Each side of a 20 mm wide camera on a small quadcopter needs a bracket that takes its M2 side screw and lets the owner tilt it by hand; 20,000 are needed a year. The bracket pushes onto a flat tenon 3.6 mm wide, 1 mm thick and 1.9 mm long, which points toward the camera from an arm whose edge is 2 mm from the camera's side, and the screw's axis lies 3.3 mm above the tenon's middle. A finger may press sideways on the screw eye with 10 N, and the fitted camera stops the bracket from sliding back off.

Only 2 mm separates camera and arm, so the bracket is a 1 mm upright with a socket that uses the full 2 mm. The socket stops on the arm's edge, and that sets the 20 mm between the pair.

The opening is 3.7 x 1.1 mm, 0.1 mm larger than the tenon, with a 0.3 mm lead-in. Its walls are 0.8 mm above and below. One 2.2 mm eye takes the M2 screw, so the camera can pivot on it.

The finger bends the upright just above the socket, 1.95 mm below the eye: 10 x 1.95 / (4.6 x 1² / 6) = 25 MPa. PA6-GF30 bears that several times over and stays stiff at 1 mm. The eye and socket point the same way, so a plain two-part mould forms both. The same piece serves left and right.

CAD program (build123d, mm):

```python
"""Camera cheek. Upright along y, with its socket on the origin; z = 0 lies against the camera."""

from build123d import *

M2_CLEAR = 2.2
LEAD_IN = 0.3
PLAY = 0.1                           # by which the socket's opening is wider and higher than the tenon
DECK_T = 1
DECK_IN = 12
CAMERA_W = 20
CAMERA_RISE = 3.3
CHEEK_T, CHEEK_W, CHEEK_DROP = 1, 4.6, 3.7
TENON_W = 3.6
SOCKET_W, SOCKET_H, SOCKET_R = 6.2, 2.7, 0.8     # the socket stops on the arm's edge, and the camera keeps it there
SOCKET_L = DECK_IN - CAMERA_W / 2

with BuildPart() as cheek:
    with BuildSketch():
        with Locations((0, (CAMERA_RISE - CHEEK_DROP) / 2)):
            SlotCenterToCenter(CAMERA_RISE + CHEEK_DROP, CHEEK_W, rotation=90)
    extrude(amount=CHEEK_T)
    with BuildSketch():
        RectangleRounded(SOCKET_W, SOCKET_H, SOCKET_R)
    extrude(amount=SOCKET_L)
    with BuildSketch():
        Rectangle(TENON_W + PLAY, DECK_T + PLAY)
    extrude(amount=SOCKET_L, mode=Mode.SUBTRACT)
    chamfer(cheek.faces().sort_by(Axis.Z)[-1].inner_wires()[0].edges(), LEAD_IN)
    with Locations((0, CAMERA_RISE)):
        Hole(M2_CLEAR / 2)

result = cheek.part
```
